Base of a toy quadcopter; 200,000 a year. Millimetres, origin on the floor at mid-body, y forward.

- Upper shell: 74/84 rings and 5.8 spokes, meeting at z 22.
- At each (±43, ±43): two bushes, 3 × 2, flanges at z 16 and 22.9; motor 7 × 16, 6.63 inboard, top 22.4, 1.2 W heat, leads below; foot stem 2.6 under it; light strip at radius 39.
- 1.4 screws there: radii 9.2 and 36.2, 60° either side of outward; 39.5 outward.
- Others: (±41, 0), (0, ±41), ±(18.3, 7.9), (0, 31).
- Board: underside z 24.7, grommets bored 2.9 at (±29.6, 0), (0, ±18.9).
- Emitter hoods: 5 across, z 25.5, 57 out on both axes.
- Belly: 30.2 wide, tabs at (±14.65, −10.5); receivers pass at x ±15 to ±26.3, y within ±4.9.
- Battery: lid top z 20.6, barbs facing rearward at y −31.3; socket 8 × 5 from y 21.9.

Drops of 1 m push the battery rearward with 30 N.

Everything hangs on one plate, so I mould it in ABS, translucent for the lights, with a 0.9 mm floor.

Under each rotor a 5 mm tower holds both bushes, which centre on six crush ribs each. Beside it stands the motor's pod, 9.4 mm across at the top. Four ribs grip the can with 0.045 mm of squeeze, and a ledge at z 6.4 sets its height. Two slots let heat out. They look along x and y, so four slides in the mould reach all eight.

The motor's leads rise in a duct on the pod's inner side and lie in a 1.8 mm trough, where ribs pinch them while the shell closes. The ribs stand 1.2 mm apart, which squeezes the pair by 0.2 mm; at 1.4 mm, just the width of two 0.7 mm leads, they would only touch them. A low fence in each ring carries the light strip.

Shouldered posts take the grommets. Cups guide the shell's bosses and keep wires from under them. Rails hold the battery down, and two teeth, square in front and ramped behind, stop its barbs.

CAD program (CadQuery, mm):

```python
"""Lower frame."""

from math import asin, cos, degrees, radians, sin, sqrt, tan
import cadquery as cq

WALL = 0.9  # the least that ABS fills
SLIP, NEST = 0.1, 0.2  # play a side on small fits, and between the two shells' rings
DRAFT = 1
FINE_DRAFT = 0.6  # bores, ribs and the battery bay
SHUT_DRAFT = 4  # side openings, where steel shuts on steel
SEAM_Z = 22  # the two shells meet here
PLATE_TOP = SEAM_Z + WALL
PITCH = 86
REACH = PITCH / sqrt(2)
ROTORS = [(135, -1, 29), (45, 1, 58), (-45, -1, 37), (-135, 1, 10)]
RING_OUT = 42
RING_IN = 37
CROWN_OUT = 40.8
CROWN_IN = 38.7
RING_MID = (CROWN_OUT + CROWN_IN) / 2
WEB_END = 57
FENCE_IN, FENCE_H, FENCE_GAP = RING_IN + WALL + NEST, 1.2, 12  # carries the light strip
SPOKE_W = 5.8
SPOKE_ANGLES = (-60, 60, 180)  # from the outward diagonal
TROUGH_W, TROUGH_H, TROUGH_GRIPS, TROUGH_PINCH = 1.8, 2, (17, 25, 33), 0.1  # holds the motor's leads on the inner spoke's floor
HOUSING_R = 7
LOBE_R = 5.3
HOUSING_BOTTOM = 17
HOUSING_FLOOR_Z = 21.5
POD_R = 4.7
POD_EDGE_R = 2
FOOT_H = 1.3
POD_FLOOR_Z = 2.3
FOOT_STEM_D = 2.6
SLOT_W, SLOT_H, SLOT_Z, SLOT_ASIDE = 1, 4.6, 10.5, 0.7
DUCT_W, DUCT_OUT, DUCT_Z = 4.2, 7.1, 14
GROOVE_W, GROOVE_OUT, GROOVE_Z = 2, 4.55, 3.4  # way of the motor leads
POD_BORE_R, LEDGE_R, CRUSH_RIB_R, CRUSH_RIB_L, CRUSH = 3.68, 3, 0.3, 14.4, 0.045
TOWER_R, TOWER_Z, TOWER_BORE = 2.5, 16, 2
MODULE = 0.3
PINION_TEETH = 11
GEAR_TEETH = 33
CENTRES = MODULE * (PINION_TEETH + GEAR_TEETH) / 2 + 0.03  # the mesh runs free and stays unbroken 0.1 either way
MOTOR_D = 7
MOTOR_L = 16
MOTOR_Z = 22.4
BUSH_D = 3
BUSH_L = 2
SEAT_D = 3.06
PIP_AT, PIP_D, PIP_H, PIP_PITCH = 11, 0.9, 0.2, 1.6
PILOT_D = 1.1
CLEAR_D = 1.6
BOSS_D = 3.2
POD_SCREW_AT, PAD_H, PAD_L = 9.2, 1.3, 3.5  # two screws beside each pod
SPOKE_SCREW_AT, RIM_SCREW_AT = 36.2, (RING_OUT + RING_IN) / 2  # three screws close each ring
WEB_SCREW_AT, CUP_PLAY, CUP_H = 41, 0.15, 2.4  # a cup on the frame pilots each web's boss and keeps the leads from under it
SIDE_SCREW_AT, NOSE_SCREW_AT = (18.3, 7.9), 31  # the belly's screws
STRIP_GAP = 6
EYE_Z, EYE_D, EYE_PROUD = 25.5, 5, 0.3
EYE_NOTCH_W = 6
EYE_EAR_W = 7.4
EYE_EAR_T = 1
HOOD_BACK = 0.8
LED_FLANGE_D = 3.8
LED_H = 5.2
LEAD_PITCH = 2.54
LED_AT = WEB_END + EYE_PROUD - LED_H
RECEIVER_T = 2.8
LEG_BACK = 1.2
SIDE_RECEIVER_AT = 22.7
END_RECEIVER_AT = (18.8, -LEAD_PITCH / 2)
WINDOW_D = 4.6
BELLY_W = 30.2
BELLY_Z = 8.5
TAB_Y = -10.5
TAB_L = 3
LUG_W = 9
LUG_OUT = 25.7
HATCH_W, HATCH_AT = 7, 8.5  # air reaches the board through four hatches; the bars between them lead the melt to the spokes
SPRUE_HOLE_D = 3  # where the lower frame's sprue is drilled out
CELL_T = 8
CELL_SWELL = 0.7
TAPE_T = 0.5
CASE_Z = BELLY_Z + WALL
CELL_Z = CASE_Z + WALL + TAPE_T
LID_Z = CELL_Z + CELL_T + CELL_SWELL
LID_T = 1.1
LEAD_IN_L = 2.4
RAIL_Z, RAIL_L = LID_Z + LID_T + 0.3, 30
POWER_SOCKET_W = 8
POWER_SOCKET_Y = 21.9
POWER_SOCKET_L = 5
LATCH_X = 4.2
LATCH_T = 1.3
BARB_Y = -31.3
CATCH = 0.7
LATCH_PLAY = 0.3
TOOTH_W, TOOTH_LAND, TOOTH_RAMP = 1.6, 0.8, 3.2
BOARD_T = 0.8
BOARD_Z = 24.7
BOARD_TOP = BOARD_Z + BOARD_T
POSTS_AT, POST_D, POST_SHOULDER_D = (29.6, 18.9), 2.9, 5  # at the sides, and in front and behind
DAMPER_LIP = 0.9
DAMPER_SQUEEZE = 0.15
POST_TOP = BOARD_TOP + DAMPER_LIP - DAMPER_SQUEEZE
MOTOR_WIRE_D = 0.7


def lean(height, angle=DRAFT):
    return height * tan(radians(angle))


def polar(radius, angle):
    return radius * cos(radians(angle)), radius * sin(radians(angle))


def level(z):
    return cq.Workplane("XY", origin=(0, 0, z))


def spot(x, y=0, z=0, turn=0):
    """A place, turned about z."""
    return cq.Location((x, y, z), (0, 0, 1), turn)


def put(places, body):
    """Copies of a body, one at each place."""
    return cq.Workplane("XY").newObject([solid.moved(place) for place in places for solid in body.solids().vals()])


RINGS = [spot(*polar(REACH, at), turn=at) for at, _, _ in ROTORS]
WEBS = [spot(0, turn=at + 45) for at, _, _ in ROTORS]
POD_SCREWS = [spot(*polar(POD_SCREW_AT, a), turn=a) for a in SPOKE_ANGLES[:2]]
RING_SCREWS = [*(spot(*polar(SPOKE_SCREW_AT, a), turn=a) for a in SPOKE_ANGLES[:2]), spot(RIM_SCREW_AT)]
WEB_SCREWS = [web * spot(WEB_SCREW_AT) for web in WEBS]
LUGS = [spot(0, turn=a) for a in (0, 180)]
BELLY_SCREWS = [*(lug * spot(*SIDE_SCREW_AT) for lug in LUGS), spot(0, NOSE_SCREW_AT)]
POSTS = [web * spot(POSTS_AT[k % 2]) for k, web in enumerate(WEBS)]
RECEIVERS = [lug * place for lug in LUGS for place in (spot(SIDE_RECEIVER_AT), spot(*END_RECEIVER_AT, turn=-90))]  # each looks along its x


def turned(*points):
    """A body of revolution about z, from its (radius, height) outline."""
    return cq.Workplane("XZ").polyline(points).close().revolve(360, (0, 0, 0), (0, 1, 0))


def bar(z, start, end, width, height):
    """A block that runs along x from start to end."""
    return level(z).center((start + end) / 2, 0).rect(end - start, width).extrude(height)


def screw_holes(screws, reach):
    """Clearance holes that reach as far below the seam as above it."""
    return put(screws, level(SEAM_Z - reach).circle(CLEAR_D / 2).extrude(2 * reach))


def pear(z, radius, lobe_radius):
    """Plan of a gear housing: a circle round the rotor, run tangent into a smaller one round the motor."""
    a = 90 + degrees(asin((radius - lobe_radius) / CENTRES))
    (x, y), (lx, ly) = polar(radius, a), polar(lobe_radius, a)
    return (
        level(z)
        .moveTo(x, -y)
        .threePointArc((radius, 0), (x, y))
        .lineTo(lx - CENTRES, ly)
        .threePointArc((-CENTRES - lobe_radius, 0), (lx - CENTRES, -ly))
        .close()
    )


def open_ring(z, radius, width, height, inner_gap):
    """A thin ring that is open at the rim's screw, and toward the body."""
    return (
        level(z).circle(radius + width).circle(radius).extrude(height)
        .cut(bar(z, 0, 2 * radius, STRIP_GAP, height))
        .cut(bar(z, -2 * radius, 0, inner_gap, height))
    )


def pips(hand):
    """Places along x of the marks that tell the hand."""
    return [(PIP_AT + k * PIP_PITCH, 0) for k in range(2 if hand > 0 else 1)]


def spoke_places():
    return [spot(0, turn=a) for a in SPOKE_ANGLES]


def eye_outline(play):
    """The lower part of the opening in a web's end, which the lower frame's tongue fills."""
    half, flare = EYE_NOTCH_W / 2 - play, lean(EYE_Z - SEAM_Z, SHUT_DRAFT)
    return (-half - flare, SEAM_Z), (half + flare, SEAM_Z), (half, EYE_Z - play), (-half, EYE_Z - play)


def pod_bore():
    """The motor's bore with its ledge, and the groove and duct in which its leads rise; the motor is on z."""
    ledge_z = MOTOR_Z - MOTOR_L
    bore = turned((0, POD_FLOOR_Z), (LEDGE_R - 0.3, POD_FLOOR_Z), (LEDGE_R, ledge_z),
                  (POD_BORE_R - lean(SEAM_Z - ledge_z, FINE_DRAFT), ledge_z), (POD_BORE_R, SEAM_Z), (0, SEAM_Z))
    for out, wide, floor in ((GROOVE_OUT, GROOVE_W, GROOVE_Z), (DUCT_OUT - WALL - 0.15, DUCT_W - 2 * WALL - 0.3, DUCT_Z + WALL)):
        flare = lean(SEAM_Z - floor, FINE_DRAFT)
        bore = bore.union(
            level(SEAM_Z).center(-out / 2, 0).rect(out + 2 * flare, wide + 2 * flare).extrude(floor - SEAM_Z, taper=FINE_DRAFT)
        )
    return bore


def slot_places():
    """The pod's two cooling slots look outward along the product's x and y; the motor is on z."""
    return [spot(0, turn=side * 45) * spot(2, -side * SLOT_ASIDE, SLOT_Z) for side in (-1, 1)]


def pod_slot():
    return cq.Workplane("YZ").slot2D(SLOT_H, SLOT_W, 90).extrude(POD_R)


def motor_pod():
    """The lower half of a gear housing, with the bearing tower and the motor's pod."""
    motor = spot(-CENTRES)
    ledge_z = MOTOR_Z - MOTOR_L

    sleeve = (
        level(SEAM_Z).circle(POD_R).extrude(FOOT_H - SEAM_Z, taper=FINE_DRAFT)
        .faces("<Z").edges().fillet(POD_EDGE_R)
    )
    for out, wide, bottom in ((GROOVE_OUT + WALL + 0.2, GROOVE_W + 2 * WALL + 0.4, GROOVE_Z - WALL), (DUCT_OUT, DUCT_W + 0.2, DUCT_Z)):
        rib = cq.Sketch().rect(out, wide).vertices("<X").fillet(WALL)
        sleeve = sleeve.union(
            level(SEAM_Z).center(-out / 2, 0).placeSketch(rib).extrude(bottom - SEAM_Z, taper=FINE_DRAFT)
        )

    cavity_r = HOUSING_R - WALL - 0.1
    pod = (
        pear(SEAM_Z, HOUSING_R, LOBE_R).extrude(HOUSING_BOTTOM - SEAM_Z, taper=DRAFT)
        .faces("<Z").edges().fillet(0.4)
        .cut(turned((0, HOUSING_BOTTOM), (cavity_r, HOUSING_BOTTOM), (cavity_r - 0.1, HOUSING_FLOOR_Z), (0, HOUSING_FLOOR_Z)))
        .union(turned((0, TOWER_Z), (TOWER_R - 0.1, TOWER_Z), (TOWER_R, SEAM_Z), (0, SEAM_Z)))
        .union(put([motor], sleeve))
        .cut(put([motor], pod_bore()))
        .cut(put([motor], level(0).circle(FOOT_STEM_D / 2).extrude(GROOVE_Z)))
        .cut(put([motor * place for place in slot_places()], pod_slot()))
    )

    # crush ribs grip the motor's can from end to end
    ribs = [polar(MOTOR_D / 2 - CRUSH + CRUSH_RIB_R, a) for a in (55, 135, -135, -55)]
    crush_rib = turned((0, 0), (CRUSH_RIB_R, 0), (CRUSH_RIB_R, CRUSH_RIB_L), (CRUSH_RIB_R / 3, CRUSH_RIB_L + 1), (0, CRUSH_RIB_L + 1))
    return pod.union(put([spot(x - CENTRES, y, ledge_z) for x, y in ribs], crush_rib))


def guard_floor():
    """What closes one ring, its spokes and its gear housing from below, with the pod."""
    inset, seat_r = WALL + NEST, SEAT_D / 2
    floor_w = SPOKE_W - 2 * inset
    floor = (
        level(SEAM_Z).circle(RING_OUT - inset).circle(FENCE_IN).extrude(WALL)
        .union(put(spoke_places(), bar(SEAM_Z, 0, RING_MID, floor_w, WALL)))
        .union(level(SEAM_Z).circle(HOUSING_R - inset).extrude(WALL))
        # room for the motor and its leads
        .cut(level(SEAM_Z).center(-CENTRES, 0).circle(POD_BORE_R + 0.3).extrude(WALL))
        .cut(bar(SEAM_Z, -CENTRES - DUCT_OUT + WALL, -CENTRES, SPOKE_W, WALL))
        .union(open_ring(PLATE_TOP, FENCE_IN, WALL, FENCE_H, FENCE_GAP))
    )

    # trough, with ribs that pinch the two leads
    start = CENTRES + DUCT_OUT - WALL
    grips = [(-at, side * (MOTOR_WIRE_D - TROUGH_PINCH + 0.45)) for at in TROUGH_GRIPS for side in (-1, 1)]
    trough = (
        bar(PLATE_TOP, -RING_IN, -start, floor_w, TROUGH_H)
        .cut(bar(PLATE_TOP, -RING_IN, -start, TROUGH_W, TROUGH_H))
        .union(level(PLATE_TOP).pushPoints(grips).circle(0.45).extrude(TROUGH_H))
    )
    floor = floor.union(trough)

    # pads that tie the spokes into the pod
    for place, root in zip(spoke_places(), (HOUSING_R, HOUSING_R, CENTRES + DUCT_OUT)):
        length = PAD_L + max(POD_SCREW_AT - root, 0)
        pad = bar(SEAM_Z, root - 0.7, root - 0.7 + length, floor_w, -PAD_H).edges("|Z").fillet(0.6)
        floor = floor.union(put([place], pad))

    floor = floor.union(motor_pod()).cut(
        turned((0, TOWER_Z), (seat_r + 0.2, TOWER_Z), (seat_r, TOWER_Z + 0.3), (seat_r, TOWER_Z + BUSH_L + 0.2), (TOWER_BORE / 2, TOWER_Z + BUSH_L + 0.2),
               (TOWER_BORE / 2, PLATE_TOP - BUSH_L - 0.2), (seat_r, PLATE_TOP - BUSH_L - 0.2), (seat_r, PLATE_TOP - 0.3), (seat_r + 0.2, PLATE_TOP), (0, PLATE_TOP))
    )
    for z in (TOWER_Z + 0.4, PLATE_TOP - BUSH_L - 0.2):  # crush ribs centre and grip the bushes
        floor = floor.union(
            level(z).polarArray(BUSH_D / 2 - CRUSH + CRUSH_RIB_R, 0, 360, 6).circle(CRUSH_RIB_R).extrude(BUSH_L - 0.2)
        )
    return floor.cut(screw_holes(POD_SCREWS, PAD_H)).cut(screw_holes(RING_SCREWS, WALL))


def belly_tabs(play):
    return (
        level(SEAM_Z).center(0, TAB_Y)
        .rarray(BELLY_W - WALL, 1, 2, 1)
        .rect(WALL + 2 * play, TAB_L + 2 * play)
        .extrude(WALL)
    )


def catch_tooth(side):
    """Hangs from the rear web: square toward the barb, and ramped from behind, for the barb and for the lid's nose."""
    face_y, inner = BARB_Y - LATCH_PLAY, LATCH_X + LATCH_T / 2 - CATCH
    knee_y, ramp_y = face_y - TOOTH_LAND, face_y - TOOTH_LAND - TOOTH_RAMP
    end_y, outer, mouth = ramp_y - LEAD_IN_L, inner + TOOTH_W, inner + CATCH + 0.3
    outline = [(side * x, y) for x, y in ((inner, face_y), (inner, knee_y), (mouth, ramp_y), (mouth, end_y), (outer, end_y), (outer, face_y))]
    lead_in = (
        cq.Workplane("YZ")
        .polyline([(ramp_y, RAIL_Z), (end_y, RAIL_Z), (end_y, SEAM_Z - 0.2)]).close()
        .extrude(2 * outer, both=True)
    )
    return level(SEAM_Z).polyline(outline).close().extrude(RAIL_Z - SEAM_Z).cut(lead_in)


def make_lower_frame():
    inset, cup_r = WALL + SLIP, BOSS_D / 2 - SLIP + CUP_PLAY

    hatches = (
        level(SEAM_Z).transformed(rotate=(0, 0, 45))
        .rarray(HATCH_AT * sqrt(2), HATCH_AT * sqrt(2), 2, 2)
        .rect(HATCH_W, HATCH_W).extrude(WALL)
        .edges("|Z").fillet(2)
    )
    # the infrared parts pass through here, with the board
    lug_opening = bar(SEAM_Z, BELLY_W / 2 - 0.2, LUG_OUT - WALL, LUG_W - 2 * WALL, WALL).edges("|Z").fillet(0.4)
    window = level(SEAM_Z).circle(WINDOW_D / 2 + 0.2).extrude(WALL)
    socket = (
        level(SEAM_Z).center(0, POWER_SOCKET_Y + POWER_SOCKET_L / 2)
        .rect(POWER_SOCKET_W + SLIP, POWER_SOCKET_L + SLIP).extrude(WALL)
    )
    frame = (
        level(SEAM_Z).rect(2 * (WEB_END - inset), 2 * (WEB_END - inset)).extrude(WALL)
        .cut(put(RINGS, level(SEAM_Z).circle(RING_MID).extrude(WALL)))
        .cut(hatches)
        .cut(level(SEAM_Z).circle(SPRUE_HOLE_D / 2).extrude(WALL))
        .cut(put(LUGS, lug_opening))
        .cut(put([place * spot(RECEIVER_T - LEG_BACK) for place in RECEIVERS], window))
        .cut(socket)
        .union(put(RINGS, guard_floor()))
        .cut(belly_tabs(SLIP))
    )

    pip = turned((0, -PIP_H), (PIP_D / 2 - PIP_H, -PIP_H), (PIP_D / 2, 0), (0, 0))
    pip_places = [ring * spot(0, turn=180) * spot(x + PIP_AT, y, SEAM_Z) for ring, (_, hand, _) in zip(RINGS, ROTORS) for x, y in pips(hand)]
    frame = frame.union(put(pip_places, pip))

    # tongue that cradles the infrared head
    web_face = (WEB_END - inset - SLIP, 0, 0)
    tongue = (
        cq.Workplane("YZ", origin=web_face).polyline(eye_outline(SLIP)).close().extrude(inset)
        .cut(cq.Workplane("YZ", origin=web_face).center(0, EYE_Z).circle(EYE_D / 2).extrude(inset))
    )
    frame = frame.union(put(WEBS, tongue))

    # a rib behind the hood, and a post before each of its ears
    hood_at = LED_AT - HOOD_BACK
    hood_rib = bar(PLATE_TOP, hood_at - WALL, hood_at, LED_FLANGE_D, EYE_Z - 0.6 - PLATE_TOP)
    ear_posts = (
        level(PLATE_TOP).center(hood_at + EYE_EAR_T + SLIP + (WALL + 0.3) / 2, 0)
        .rarray(1, EYE_EAR_W - 1, 1, 2)
        .rect(WALL + 0.3, 1.1).extrude(EYE_Z + 0.2 - PLATE_TOP)
    )
    frame = frame.union(put(WEBS, hood_rib)).union(put(WEBS, ear_posts))

    shoulder, top = BOARD_Z - DAMPER_LIP + DAMPER_SQUEEZE - PLATE_TOP, POST_TOP - PLATE_TOP
    post_places = [post * spot(0, 0, PLATE_TOP) for post in POSTS]
    post_body = turned((0, 0), (POST_SHOULDER_D / 2 + lean(shoulder), 0), (POST_SHOULDER_D / 2, shoulder), (POST_D / 2, shoulder),
                       (POST_D / 2 - lean(top - shoulder, FINE_DRAFT), top - 0.3), (POST_D / 2 - 0.3, top), (0, top))
    pilot = turned((0, -WALL), (PILOT_D / 2 - lean(top, FINE_DRAFT) / 2, -WALL), (PILOT_D / 2 + lean(top, FINE_DRAFT) * 0.75, top), (0, top))
    frame = frame.union(put(post_places, post_body)).cut(put(post_places, pilot))

    cup = turned((cup_r, 0), (cup_r + WALL + 2 * lean(CUP_H), 0), (cup_r + WALL + lean(CUP_H), CUP_H), (cup_r + 0.4, CUP_H), (cup_r + lean(CUP_H), CUP_H - 0.6))
    frame = (
        frame
        .union(put([screw * spot(0, 0, PLATE_TOP) for screw in (*WEB_SCREWS, BELLY_SCREWS[2])], cup))
        .cut(screw_holes(WEB_SCREWS + BELLY_SCREWS, WALL))
    )

    for side in (-1, 1):  # rails over the battery, which also pilot the belly's walls
        rail = (
            cq.Workplane("YZ", origin=(side * (BELLY_W / 2 - WALL - SLIP - WALL / 2), 0, 0))
            .polyline([(-RAIL_L / 2, SEAM_Z), (-RAIL_L / 2 + 2 * LEAD_IN_L, RAIL_Z), (RAIL_L / 2, RAIL_Z), (RAIL_L / 2, SEAM_Z)]).close()
            .extrude(WALL / 2, both=True)
        )
        frame = frame.union(rail).union(catch_tooth(side))
    return frame


result = make_lower_frame()
```
